Background: a planting robot cuts a furrow with a narrow shin. Loose sand would fall back before the seed lands, so a wall on each side must hold it off. This is the right wall, seen from the front of the robot; it also joins the shin to the arm's beam. One a year.

Measured forward from the beam's front end, and down from its axis:
- Beam: 25 mm wide, 15 mm high.
- Shin: 8 mm thick, on the same centre line. Its back edge is at 86 mm and ends 64 mm down.
- Seed tube: fixed to the frame, 21 mm wide, from 14 to 40 mm.
- At work the arm tips about 7° down at the front. The wall's lower edge should then lie level, in line with the shin's.
- A 110 N snag on the tool puts up to 10 N m through the two walls.
- Abrasive, damp soil.

The wall has to lie against an 8 mm shin in front and a 25 mm beam behind, so it needs a sideways step of 8.5 mm. Laser-cut 2 mm S235 with two bends gives it in one piece that can be welded at both ends.

It laps the shin by 14 mm, flares at 14° over 34 mm to part the soil gradually, then runs straight past the seed tube with 2 mm to spare. It laps the beam by 30 mm.

The lower edge slopes about 6° to the beam, so it lies almost level at work. The heel ends just behind the tube, and above it the rear edge sweeps back to the beam.

The snag bends the plate on edge. Just ahead of the beam it is only about 30 mm deep: 5 N m ÷ 300 mm³ is 17 MPa, so the plate can be thin; what uses it up is abrasion.

The part in CadQuery (millimetres):

```python
"""Right cheek. The two cheeks hold the furrow open from the shin to behind the seed tube.

x runs rearward, y up and z outward from the beam's side; the beam's front end is at x = 52 and its axis at y = 74.
"""

import math
import cadquery as cq

BEAM = (25, 15)
OPENER_Y = -58
OPENER_D = 8
POINT_Z, OPENER_RAKE, OPENER_FOOT, OPENER_BEND_R = 15, 35, 42, 24
SHIN_T = 8
TOE_AT = 5
CHEEK_T, CHEEK_FRONT, CHEEK_KINK, CHEEK_FLARE, CHEEK_LAP, HEEL = 2, -48, -35, 14, 30, (40, 1.5)
ARM_Z = 74
BEAM_FRONT = 52
BEAM_TOP, BEAM_UNDER = ARM_Z + BEAM[1] / 2, ARM_Z - BEAM[1] / 2


def polar(r, angle):
    return r * math.cos(math.radians(angle)), r * math.sin(math.radians(angle))


def outline(points):
    """A closed sketch through corners (u, v) or (u, v, radius)."""
    corners = [p[:2] for p in points]
    sketch = cq.Sketch().polygon([*corners, corners[0]])
    for u, v, r in (p for p in points if len(p) == 3):
        sketch = sketch.vertices(cq.selectors.NearestToPointSelector((u, v, 0))).fillet(r).reset()
    return sketch


BLADE_T = 0.4 * OPENER_D
BLADE_WAY = cq.Vector(*polar(1, OPENER_RAKE))
BLADE_UNDER = cq.Vector(*polar(1, OPENER_RAKE - 90))
POINT = cq.Vector(OPENER_Y - OPENER_FOOT * BLADE_WAY.x - OPENER_BEND_R * (1 - BLADE_WAY.y), POINT_Z)  # tip of the digging blade ahead of the shin, in x and y


def on_blade(along, under):
    return (POINT + BLADE_WAY * along + BLADE_UNDER * under).toTuple()[:2]


TOE = on_blade(TOE_AT, BLADE_T / 2)


def sole(y):
    """A point of the line from toe to heel, which lies level at working depth."""
    return y, TOE[1] + (HEEL[1] - TOE[1]) * (y - TOE[0]) / (HEEL[0] - TOE[0])


CHEEK_STEP, CHEEK_TOP = (BEAM[0] - SHIN_T) / 2, BEAM_TOP + 4
CHEEK_BEND = CHEEK_KINK + CHEEK_STEP / math.tan(math.radians(CHEEK_FLARE))
MITRE = CHEEK_T / 2 * math.tan(math.radians(CHEEK_FLARE / 2))
# the edge view of the bent sheet; each bend has an inside radius of one thickness
CHEEK_STRIP = [
    (BEAM_FRONT + CHEEK_LAP, CHEEK_T),
    (CHEEK_BEND - MITRE, CHEEK_T, 2 * CHEEK_T),
    (CHEEK_KINK - MITRE, CHEEK_T - CHEEK_STEP, CHEEK_T),
    (CHEEK_FRONT, CHEEK_T - CHEEK_STEP),
    (CHEEK_FRONT, -CHEEK_STEP),
    (CHEEK_KINK + MITRE, -CHEEK_STEP, 2 * CHEEK_T),
    (CHEEK_BEND + MITRE, 0, CHEEK_T),
    (BEAM_FRONT + CHEEK_LAP, 0),
]
CHEEK_REAR = [(*HEEL, 4), (HEEL[0] + 4, BEAM_UNDER - 16, 10), (BEAM_FRONT + CHEEK_LAP, BEAM_UNDER + 3, 3), (BEAM_FRONT + CHEEK_LAP, BEAM_TOP - 3, 3), (BEAM_FRONT - 4, CHEEK_TOP, 10)]

side = (
    cq.Workplane("XY")
    .placeSketch(outline([sole(CHEEK_FRONT), *CHEEK_REAR, (CHEEK_FRONT, CHEEK_TOP)]))
    .extrude(BEAM[0], both=True)
)
cheek = cq.Workplane("XZ").placeSketch(outline(CHEEK_STRIP)).extrude(-(CHEEK_TOP + 1)).intersect(side)

result = cheek
```
